Design the soft edge that stirs up dirt beside a pool cleaner's inlet, 100,000 a year. It is carried by a rigid plastic bar with a downward tongue 194 mm long, 3 mm deep and 1.6 mm thick, pierced by ten 1.4 mm holes; the tongue's lower edge is 0.5 mm above the hull's underside, which runs 14 mm above the pool floor, and the bar sits in a channel 201 mm long and 4.5 mm wide. The robot has two such edges, 66 mm ahead of its middle and 66 mm behind. Under way it tips forward, so that the hull runs 0.6 mm lower over the leading edge and 0.6 mm higher over the hind one. It is pushed by only 0.6 N, so the edge must hardly drag and must yield to ridges as high as the hull allows.

A solid blade would act as a brake and a dam. The lip is a fringe instead: 33 fingers, 3 mm wide at a pitch of 6 mm, so that dirt and water pass between them. They reach 14 mm below the hull and just touch a flat floor when the robot stands level. Under way the leading fringe is pressed down by 0.6 mm, which bends its tips by about 4 mm, and the hind one rides 0.6 mm clear.

Each finger is 0.6 mm thick. With TPE of about 10 MPa, bending a tip by 4 mm takes 3 x 10 x 0.054 x 4 / 13.5³ = 0.0026 N, or 0.09 N for all 33. Over a ridge they fold under the hull.

The body is 200 mm long and 4 mm thick, which fits the channel and leaves 1.2 mm on each side of the tongue. It is moulded over the bar. The TPE flows through the ten holes and locks itself there, so the joint doesn't rely on adhesion.

The part in CadQuery (millimetres):

```python
"""Scraper lip. A fringe of thin fingers that sweeps the floor. It drags with under 0.1 N, and folds under the hull over a ridge or a crest."""

import cadquery as cq

FLOOR_Z = 14
SCRAPER_L = 200
SCRAPER_T = 4
CHANNEL_H = 6
FINGER_W, FINGER_T, FINGER_PITCH, FINGERS = 3, 0.6, 6, 33

BAR_Y = CHANNEL_H - 2.5  # where the bar's back ends and its tongue begins
TONGUE_HOLES = [(x, BAR_Y - 1.4) for x in range(-90, 91, 20)]

# Drawn flat: Y is up from the hull's underside.
# The tongue, whose holes key the lip
tongue = (
    cq.Workplane("XY")
    .moveTo(0, BAR_Y - 1.5)
    .rect(SCRAPER_L - 6, 3)
    .pushPoints(TONGUE_HOLES)
    .circle(0.7)
    .extrude(0.8, both=True)
)

fingers = (
    cq.Workplane("XY")
    .center(0, -FLOOR_Z / 2)
    .rarray(FINGER_PITCH, 1, FINGERS, 1)
    .rect(FINGER_W, FLOOR_Z)
    .extrude(FINGER_T / 2, both=True)
)

lip = (
    cq.Workplane("XY")
    .box(SCRAPER_L, BAR_Y + 0.5, SCRAPER_T)
    .translate((0, (BAR_Y - 0.5) / 2, 0))
    .union(fingers)
    .cut(tongue)
)

result = lip
```
